Background: a tubular steering shaft stands inside a trolley's mast. This is its upper end, which joins it to the handlebar's hub.

Heights are from the upper face of the top bearing.
- Steering tube: 22 x 3, its end 43.5 below; welded.
- Bearing 6004 (20 x 42 x 12), with a 20 x 28 x 1.5 shim under it that the shaft must support.
- Hub: bore 20, 50 long, starting at the datum, with a 6 mm keyway. An M8 screw and washer on top pull it down on to the bearing.
- This end of the shaft is passed up through a 25 mm hole during assembly.
- Steering torque up to 30 N m.
- 60 per year.

Everything here but the keyseat is round and on one axis, so it is turned from S355 bar, which also welds to the tube. A 15.8 mm spigot, 20 long, centres it in the tube's 16 mm bore, and a 2 mm bevel at the joint makes the weld groove.

Above the joint a 22 mm neck ends in a 24 mm collar, 13.5 below the datum, which carries the shim and bearing. A collar of 25 mm or more would not pass the 25 mm hole. The journal is 20 mm to h6 for both bearing and hub, ground after the shaft is welded and straightened. In a plain corner at the collar, the grinding wheel would leave a small radius that keeps the shim from seating. So a groove 1.2 wide and 0.3 deep is turned beside the collar before grinding; it lies within the shim's 1.5 mm, so the bearing keeps its whole seat.

The journal stops 48 above the datum. The hub's bore is 50 long, so the washer clamps the hub and not the shaft's end. The M8 thread is 20 deep.

The keyseat is 32 long and 3.5 deep. At 30 N m the key carries 3 kN on about 26 x 2.5 mm, or 46 MPa.

The model, in build123d:

```python
"""Top spindle. z = 0 is the steering tube's end, 43.5 below the top bearing's upper face; z points up."""

from build123d import *

FLANGE_T = 15
LINK_TUBE = STEERING_TUBE = (22, 3)  # diameter, wall
SPIGOT_L, WELD_GROOVE = 20, 2  # of their end pieces
SLIP = 0.02
WELD_PLAY = 0.2
LEAD = 0.5
TOP_SHIM = 1.5
B6004 = (20, 42, 12)
FLANGE_Z = 1086
SPINDLE_NECK = 30
SPINDLE_COLLAR_D = 24
SPINDLE_COLLAR = 10
RELIEF_W, RELIEF_DEPTH = 1.2, 0.3  # grinding relief, within the shim's thickness
HEAD_Z = FLANGE_Z + FLANGE_T
TOP_JOURNAL, TOP_SCREW, TOP_SCREW_DEPTH = 48, 8, 20
TOP_Z = HEAD_Z - B6004[2] - TOP_SHIM - SPINDLE_NECK
KEY = (6, 6, 32)
KEY_SEAT = 3.5
KEY_Z = 27
UP, DOWN = (Align.CENTER, Align.CENTER, Align.MIN), (Align.CENTER, Align.CENTER, Align.MAX)
CUT = Mode.SUBTRACT


def rims(builder, z):
    return builder.edges().filter_by(GeomType.CIRCLE).filter_by(lambda e: abs(e.arc_center.Z - z) < 1e-4 and abs(e.normal().Z) > 0.99).sort_by(SortBy.RADIUS)


SPIGOT_D = STEERING_TUBE[0] - 2 * STEERING_TUBE[1] - WELD_PLAY

top = HEAD_Z + TOP_JOURNAL - TOP_Z
with BuildPart() as spindle:
    Cylinder(SPIGOT_D / 2, SPIGOT_L, align=DOWN)
    Cylinder(STEERING_TUBE[0] / 2, SPINDLE_NECK, align=UP)
    with Locations((0, 0, SPINDLE_NECK)):
        Cylinder(SPINDLE_COLLAR_D / 2, SPINDLE_COLLAR, align=DOWN)
    Cylinder((B6004[0] - SLIP / 2) / 2 - RELIEF_DEPTH, SPINDLE_NECK + RELIEF_W, align=UP)  # the relief's floor, beside the collar
    with Locations((0, 0, SPINDLE_NECK + RELIEF_W)):
        Cylinder((B6004[0] - SLIP / 2) / 2, top - SPINDLE_NECK - RELIEF_W, align=UP)  # h6, for the 6004 and the tiller hub
    chamfer([rims(spindle, z)[-1] for z in (-SPIGOT_L, top)], 2 * LEAD)
    chamfer(rims(spindle, 0)[-1], WELD_GROOVE)
    with BuildSketch(Plane.YZ.offset(KEY_SEAT - B6004[0] / 2)):
        with Locations((0, HEAD_Z + KEY_Z - TOP_Z)):
            SlotOverall(KEY[2], KEY[0], rotation=90)
    extrude(amount=-KEY[1], mode=CUT)
    with Locations((0, 0, top)):
        Hole(TOP_SCREW / 2, TOP_SCREW_DEPTH)

result = spindle.part
```
